- Carries four motors of a small quadcopter and forms the floor of its electronics bay.
- Datum: midpoint of the motor axes; x sideways, y rearward, z = 0 on the top face. Ground is at z = -8.5.
- Motors at (±65, ±46.5), 18.5 mm across: four M2 on a 9 mm circle, at 45° to the line from the middle.
- Side braces bear at z = -4.5 under the motors. Each also hangs on M2 screws at (±75.6, ±54.1), reaching 4 mm above that plane.
- Standoffs on top: M3 at (±6, -29) and (±10, 64); M2 at (±10, 29).
- Camera plates, 2 mm thick, inner faces at x = ±10, each with a 6.3 × 2.3 mm slot centred at y = -34. At floor level they end at y = -26.2.
- Boards, M2: 25.5 and 20 mm squares at the middle; 20 mm square at y = 46.5. Leads need tying.
- Loads through the braces: 7 N up at each of (±100.4, ±71.8) in a level landing, or 10 N at one of them. Low weight matters.
- 400 a year.

Stiffness for little weight decides this part. I route it in one piece from 6 mm phenolic laminate, which is cheap and does not conduct.

Material is taken out from below, so the top stays flat for boards and leads. Each arm becomes a channel with 1.6 mm walls under a 1 mm skin. Ribs round the hub carry the bending across: in a landing, two feet on one side give 2 × 7 × 100.4 = 1,406 N mm, or 29 MPa in three ribs 8 mm wide together. Between these ribs the floor is a 1 mm skin too; ahead of the hub and behind it, it is 2 mm thick.

The underside is cut back at the arm ends to take the braces, which leaves seats of 4.5 mm. Outboard of each seat a horn is stepped down to 2.5 mm, so that the brace screw reaches through a press nut.

At the nose the floor narrows to 20 mm between the camera plates, with a 6 mm tab on each side. Relieved corners let the plates seat fully. Windows save weight, and two slots take cable ties.

The part in build123d (millimetres):

```python
"""Arm cross. Below its flat top each arm is a channel, and ribs round the hub carry its bending on to the other three.

Here z = 0 is the underside, and the brief's z = 0, the top face, lies at z = 6. Levels named _Z are heights above the ground.
"""

from math import acos, atan2, cos, degrees, hypot, radians, sin
from build123d import *

ROTOR_X, ROTOR_Y = 65, 46.5
ARM_LENGTH = hypot(ROTOR_X, ROTOR_Y)
ARM_ANGLE = degrees(atan2(ROTOR_Y, ROTOR_X))
CAGE_T = 2
ARM_T, BRACE_T = 6, 3.5  # about twice the depth of carbon for its stiffness, and relieved from below for its weight
DECK_T = 2
SKIN_T = 1
BRACE_Z, ARM_Z = 0.5, 2.5
LAP_Z = BRACE_Z + BRACE_T  # the braces are let into the ends of the arms, and carry the ducts
BAY_Z = ARM_Z + ARM_T  # the body's floor and the motor seats
M2_CLEAR = 2.2
M3_CLEAR = 3.2
TAB_L = 6
TAB_LEAD = 0.4
WINDOW_R, POCKET_R = 3, 1.6
RUN_OUT = 4  # of an open relief, past the plate's edge
CROTCH_X, SHOULDER = 14.5, (18.5, 21.5)  # where an arm's two edges leave the hub
CROTCH_R, SHOULDER_R = 2, 7
NECK_AT, NECK_W = 74, 7
SEAT_D, SEAT_BLEND = 15, 4
HORN_AT, HORN_D, HORN_T = 13, 8.5, 2.5
MOTOR_CIRCLE, SHAFT_RELIEF = 9, 4.2  # 1404 motor face: 4 x M2 on a 9 mm bolt circle
STACK_SQUARES = (25.5, 20)  # flight controller patterns 25.5 x 25.5 and 20 x 20, M2, both free for the board's own screws
ARM_RIB, HUB_RIB, END_RIB = 1.6, 2, 3  # walls of the channel under each arm, and the frame that joins them under the hub
CHANNEL_END, LAP_AT = 69, 72  # along the arm
HORN_STEP_AT = 8  # from here inward the motor seat stands higher than the horn, and lifts the blades into the narrowest part of the propeller ducts
HUB_POCKET_W, HUB_WINDOW = 30, (14, 13)  # two of each, with a rib between them
POST_AT = 43.5
DECK_W = 28
TAIL_Y = 68
CORNER_R = 3
FRONT_POST, REAR_POST = (6, -29), (10, 64)
MID_POST = (10, 29)  # this pair props the plate above, which carries the battery, and is screwed from below only
DECK_NOSE_Y, DECK_SHOULDER_Y, SHOULDER_EDGE = -40, -26, 1.5
DECK_RELIEF_R, DECK_RELIEF_INSET = 1.1, 0.72  # dog-bones for the longer cutter that this sheet needs
VIDEO_Y, VIDEO_SQUARE, VIDEO_WINDOW = 46.5, 20, (14, 26)  # video unit pattern 20 x 20, M2
TIE_YS, TIE_SLOT = (28, 63.5), (10, 3)  # for ties round leads, capacitor and antenna
CAGE_W = 20  # bay for a 20 mm micro camera, or a 19 mm one with a washer at each side
DECK_TAB_Y = -34
PRESS_HOLE_D = 3.5
QUARTERS = [(-1, -1), (1, -1), (-1, 1), (1, 1)]


def on_arm(along, across=0.0):
    """A place on the rear left arm, from the middle of the frame."""
    a = radians(ARM_ANGLE)
    return along * cos(a) - across * sin(a), along * sin(a) + across * cos(a)


def pair(x, y):
    return [(-x, y), (x, y)]


def four(x, y):
    return [(a * x, b * y) for a, b in QUARTERS]


SEAT, HORN, TOE = [on_arm(ARM_LENGTH + along) for along in (0, HORN_AT, POST_AT)]
NOSE_POSTS, MID_POSTS, TAIL_POSTS = pair(*FRONT_POST), pair(*MID_POST), pair(*REAR_POST)
BODY_POSTS = NOSE_POSTS + TAIL_POSTS
STACK_HOLES = [p for side in STACK_SQUARES for p in four(side / 2, side / 2)]
HUB_L = 2 * SHOULDER[1]
HUB_POCKET_L = (HUB_L - HUB_RIB) / 2 - END_RIB
HUB_POCKETS = [(0, end * (HUB_RIB + HUB_POCKET_L) / 2) for end in (-1, 1)]
ARM_EDGES = [(CROTCH_X, 0), on_arm(NECK_AT, -NECK_W / 2), on_arm(NECK_AT, NECK_W / 2), SHOULDER]
VIDEO_HOLES = [(x, VIDEO_Y + y) for x, y in four(VIDEO_SQUARE / 2, VIDEO_SQUARE / 2)]
MOTOR_HOLES = [p for a, b in four(MOTOR_CIRCLE / 8**0.5, MOTOR_CIRCLE / 8**0.5) for p in four(*on_arm(ARM_LENGTH + a, b))]
CAGE_IN, CAGE_OUT = CAGE_W / 2, CAGE_W / 2 + CAGE_T
HORN_Z = LAP_Z + HORN_T


def near(sketch, *places):
    """The sketch's corners nearest to these places."""
    return [sketch.vertices().sort_by_distance((x, y, 0))[0] for x, y in places]


def teardrop(root, root_d, tip, tip_d):
    """Two circles on the arm's line, joined by their tangents."""
    slant = degrees(acos((root_d - tip_d) / 2 / (Vector(tip) - Vector(root)).length))
    with BuildSketch(mode=Mode.PRIVATE) as drop:
        with BuildLine():
            back = CenterArc(root, root_d / 2, ARM_ANGLE + slant, 360 - 2 * slant)
            front = CenterArc(tip, tip_d / 2, ARM_ANGLE - slant, 2 * slant)
            Line(back @ 1, front @ 0)
            Line(front @ 1, back @ 0)
        make_face()
    return drop.sketch


def along_arm(along):
    """The place on the rear left arm whose x axis runs outward along it."""
    return Pos(*on_arm(along)) * Rot(0, 0, ARM_ANGLE)


def arm_ends(start):
    """Covers all four arms from this far along them to beyond their tips."""
    with BuildSketch(mode=Mode.PRIVATE) as ends:
        with Locations(along_arm(start)):
            RectangleRounded(ARM_LENGTH + HORN_AT + HORN_D / 2 + RUN_OUT - start, SEAT_D + RUN_OUT, POCKET_R, align=(Align.MIN, Align.CENTER))
        mirror(about=Plane.XZ)
        mirror(about=Plane.YZ)
    return ends.sketch


def arm_cross_steps():
    """What is routed out of the top face: {name: (sketch, depth)}."""
    return {"horn": (arm_ends(ARM_LENGTH + HORN_STEP_AT), BAY_Z - HORN_Z)}


def arm_cross_reliefs():
    """What is routed out of the underside: {name: (sketch, depth)}."""
    with BuildSketch(mode=Mode.PRIVATE) as deck:
        for start, end in ((HUB_L / 2, TAIL_Y + RUN_OUT / 2), (DECK_NOSE_Y - RUN_OUT / 2, -HUB_L / 2)):
            with Locations((0, (start + end) / 2)):
                RectangleRounded(DECK_W + 2 * RUN_OUT, end - start, POCKET_R)
    with BuildSketch(mode=Mode.PRIVATE) as pockets:
        Polygon((0, 0), *ARM_EDGES[:3], Vector(SHOULDER) + (Vector(SHOULDER) - Vector(ARM_EDGES[2])) / 4, align=None)
        offset(amount=-ARM_RIB, kind=Kind.INTERSECTION)
        split(bisect_by=Plane.YZ.offset(HUB_POCKET_W / 2 + HUB_RIB))
        with Locations(along_arm(CHANNEL_END)):
            Rectangle(SEAT_D, SEAT_D, align=(Align.MIN, Align.CENTER), mode=Mode.SUBTRACT)
        offset(amount=-POCKET_R)
        offset(amount=POCKET_R)
        mirror(about=Plane.XZ)
        mirror(about=Plane.YZ)
        with Locations(*HUB_POCKETS):
            RectangleRounded(HUB_POCKET_W, HUB_POCKET_L, WINDOW_R)
    return {"lap": (arm_ends(LAP_AT), LAP_Z - ARM_Z), "floor": (deck.sketch, ARM_T - DECK_T), "pocket": (pockets.sketch, ARM_T - SKIN_T)}


def arm_cross_plan():
    """The four arms and the body's floor, whose nose fills the width between the camera plates."""
    side = DECK_W / 2
    with BuildSketch(mode=Mode.PRIVATE) as plan:
        # One arm with its motor seat and the horn that carries the brace, mirrored to two
        Polygon((0, 0), *ARM_EDGES, (0, HUB_L / 2), align=None)
        add(teardrop(SEAT, SEAT_D, HORN, HORN_D))
        fillet(near(plan, *[on_arm(ARM_LENGTH - SEAT_D / 2, edge * NECK_W / 2) for edge in (-1, 1)]), SEAT_BLEND)
        fillet(near(plan, SHOULDER), SHOULDER_R)
        mirror(about=Plane.XZ)
        # Half of the floor, with the tab that carries a cage plate
        Polygon((0, DECK_NOSE_Y), (CAGE_IN, DECK_NOSE_Y), (CAGE_IN, DECK_SHOULDER_Y), (side, DECK_SHOULDER_Y), (side, TAIL_Y), (0, TAIL_Y), align=None)
        fillet(near(plan, (CROTCH_X, 0), (side, -HUB_L / 2), (side, HUB_L / 2)), CROTCH_R)
        fillet(near(plan, (side, TAIL_Y)), CORNER_R)
        fillet(near(plan, (CAGE_IN, DECK_NOSE_Y), (side, DECK_SHOULDER_Y)), SHOULDER_EDGE)
        with Locations((CAGE_IN, DECK_TAB_Y)):
            Rectangle(CAGE_T, TAB_L, align=(Align.MIN, Align.CENTER))
        chamfer(near(plan, *[(CAGE_OUT, DECK_TAB_Y + end * TAB_L / 2) for end in (-1, 1)]), TAB_LEAD)
        reliefs = [DECK_TAB_Y - TAB_L / 2 - DECK_RELIEF_INSET, DECK_TAB_Y + TAB_L / 2 + DECK_RELIEF_INSET, DECK_SHOULDER_Y - DECK_RELIEF_INSET]
        with Locations(*[(CAGE_IN + DECK_RELIEF_INSET, y) for y in reliefs]):
            Circle(DECK_RELIEF_R, mode=Mode.SUBTRACT)
        mirror(about=Plane.YZ)
        with Locations(*HUB_POCKETS):
            RectangleRounded(*HUB_WINDOW, WINDOW_R, mode=Mode.SUBTRACT)
        with Locations((0, VIDEO_Y)):
            RectangleRounded(*VIDEO_WINDOW, WINDOW_R, mode=Mode.SUBTRACT)
        with Locations(*[(0, y) for y in TIE_YS]):
            SlotOverall(*TIE_SLOT, mode=Mode.SUBTRACT)
        for places, d in ((MOTOR_HOLES + STACK_HOLES + VIDEO_HOLES + MID_POSTS, M2_CLEAR), (BODY_POSTS, M3_CLEAR), (four(*HORN), PRESS_HOLE_D), (four(*SEAT), SHAFT_RELIEF)):
            with Locations(*places):
                Circle(d / 2, mode=Mode.SUBTRACT)
    return plan.sketch


with BuildPart() as cross:
    extrude(arm_cross_plan(), amount=ARM_T, dir=(0, 0, 1))
    for relief, depth in arm_cross_reliefs().values():
        extrude(relief, amount=depth, dir=(0, 0, 1), mode=Mode.SUBTRACT)
    for step, depth in arm_cross_steps().values():
        extrude(Pos(0, 0, ARM_T) * step, amount=depth, dir=(0, 0, -1), mode=Mode.SUBTRACT)

result = cross.part
```
